Two people carry an empty switchgear cradle of about 32 kg by a recessed grip in each side plate, and this part lines that recess so that fingers never touch cut steel. The plate is 3 mm thick and has a window 96 mm wide and 40 mm high with 4 mm corners, all before powder coating, which adds about 0.07 mm to each face and edge; 26 mm behind its outer face another steel plate slides past. Each grip takes 160 N upward, must go in from outside without tools, and is needed 6,000 times a year.

The grip has to be smooth, closed at the back and quick to fit, so it is one injection moulding in flame-retardant PC-ABS. A pocket 95.7 x 39.7 mm enters the window with 0.15 mm of play all round, about 0.08 mm once the plate is painted, so the lifting force goes through its upper wall straight into the steel edge. The pocket reaches 20 mm behind the plate's outer face, which leaves 6 mm to the sliding plate. Fingers get 20 mm of depth from the flange's face.

A flange of 129 x 68 mm and 2.5 mm thick covers the cut edge, and its inner rim is rounded to 2 mm for the hand. Above and below, a 24 mm wide barb stands about 0.55 mm past the window's edge, to snap behind the sheet. Walls are 2.5 mm, with 1° of draft along the pocket.

The barbs' catch faces lie 3.4 mm behind the flange. The painted sheet is about 3.14 mm thick, so at 3.05 mm, enough for the bare plate, they would stay jammed in the window; 3.4 mm also allows for the sheet's tolerance. On the closed wall right behind the flange the barbs would hardly give: by a rough beam sum the push would be over 300 N, too much by hand. So each barb sits on a tongue 24 mm wide, rooted at the pocket's floor and cut free by 0.8 mm slots along both sides and across its end at the catch face. The tongue, 14 mm long and 2.5 mm thick, bends the 0.62 mm at about 1.2% strain, and the grip goes in with about 60 N.

The slots are too narrow for a fingertip to reach the steel, and the two slides that the mould needs for the barbs form them too. A hand about 80 mm wide puts some 48 N of the lift on the upper tongue. That stresses its root to about 13 MPa, which PC-ABS bears easily, and raises its tip by about 0.2 mm, so its barb only reaches further over the steel.

CAD program (OpenSCAD, mm):

```openscad
// Hand hold.

$fn = 96;

DRAFT = 1;
WALL = 2.5;  // thermoplastic mouldings
PLATE_T = 3;  // the side plate, before its paint
HOLD_SIZE = [129, 68];
HOLD_WINDOW = [96, 40];
HOLD_DROP = 6;  // the pocket's middle under the flange's
CATCH = 3.4;  // from the flange to the barbs' catch faces: the painted sheet and its tolerance
TONGUE = [14, 24];  // length and width of the tongues that carry the barbs
SLOT = 0.8;  // round each tongue

wide = HOLD_WINDOW[0] - 0.3;
high = HOLD_WINDOW[1] - 0.3;
deep = 20;
pocket_r = 2.5;
lip_r = 2;
eps = 0.01;

// A rounded block on z = 0 that narrows upward; root extends it below z = 0.
module drafted(size, h, r, root = 0) {
    hull()
        for (x = [-1, 1], y = [-1, 1])
            translate([x * (size[0] / 2 - r), y * (size[1] / 2 - r), -root])
                cylinder(h = h + root, r1 = r + root * tan(DRAFT), r2 = r - h * tan(DRAFT));
}

// The pocket's wall and rounded lip, as [distance from the corner's axis, height].
lip_x = pocket_r + lip_r / cos(DRAFT) - lip_r * tan(DRAFT);
lip_steps = 24;
pocket_edge = concat(
    [[pocket_r - deep * tan(DRAFT), WALL - deep]],
    [for (i = [0 : lip_steps])
        let (a = 180 - DRAFT - i * (90 - DRAFT) / lip_steps)
        [lip_x + lip_r * cos(a), WALL - lip_r + lip_r * sin(a)]],
    [[lip_x, WALL + eps]]
);

module pocket_section(half) {
    n = len(pocket_edge);
    polygon(concat(
        [for (p = pocket_edge) [half + p[0], p[1]]],
        [for (i = [n - 1 : -1 : 0]) [-half - pocket_edge[i][0], pocket_edge[i][1]]]
    ));
}

module pocket() {
    cx = wide / 2 - WALL - pocket_r;
    cy = high / 2 - WALL - pocket_r;
    rotate([90, 0, 90])
        linear_extrude(2 * cx, center = true)
            pocket_section(cy);
    rotate([90, 0, 0])
        linear_extrude(2 * cy, center = true)
            pocket_section(cx);
    for (x = [-cx, cx], y = [-cy, cy])
        translate([x, y, 0])
            rotate_extrude()
                polygon(concat([[0, WALL + eps], [0, WALL - deep]], pocket_edge));
}

// Its front and sides stand into the slots, which trim them; 1.2 mm of its height is left at the catch face.
module barb(side) {
    edge = side * (high / 2 - 0.5) - HOLD_DROP;
    rotate([90, 0, 0])
        linear_extrude(TONGUE[1] + SLOT, center = true)
            polygon([
                [-PLATE_T, edge],
                [-PLATE_T, edge + side * 1.3],
                [-PLATE_T - 5, edge]
            ]);
}

// Cuts a tongue free along its sides and across its end; its root stays on the pocket's floor.
module slots(side) {
    translate([-CATCH, 0, side * high / 2 - HOLD_DROP])
        linear_extrude(2 * WALL + 2, center = true)
            difference() {
                translate([-TONGUE[0], -TONGUE[1] / 2 - SLOT])
                    square([TONGUE[0] + SLOT, TONGUE[1] + 2 * SLOT]);
                translate([-TONGUE[0] - 1, -TONGUE[1] / 2])
                    square([TONGUE[0] + 1, TONGUE[1]]);
            }
}

module hand_hold() {
    difference() {
        union() {
            rotate([90, 0, 90]) {
                drafted(HOLD_SIZE, WALL, 3);
                translate([0, -HOLD_DROP, 0])
                    mirror([0, 0, 1])
                        drafted([wide, high], deep, 4, root = 1);
            }
            for (side = [-1, 1])  // barbs
                barb(side);
        }
        rotate([90, 0, 90])
            translate([0, -HOLD_DROP, 0])
                pocket();
        for (side = [-1, 1])
            slots(side);
    }
}

hand_hold();
```
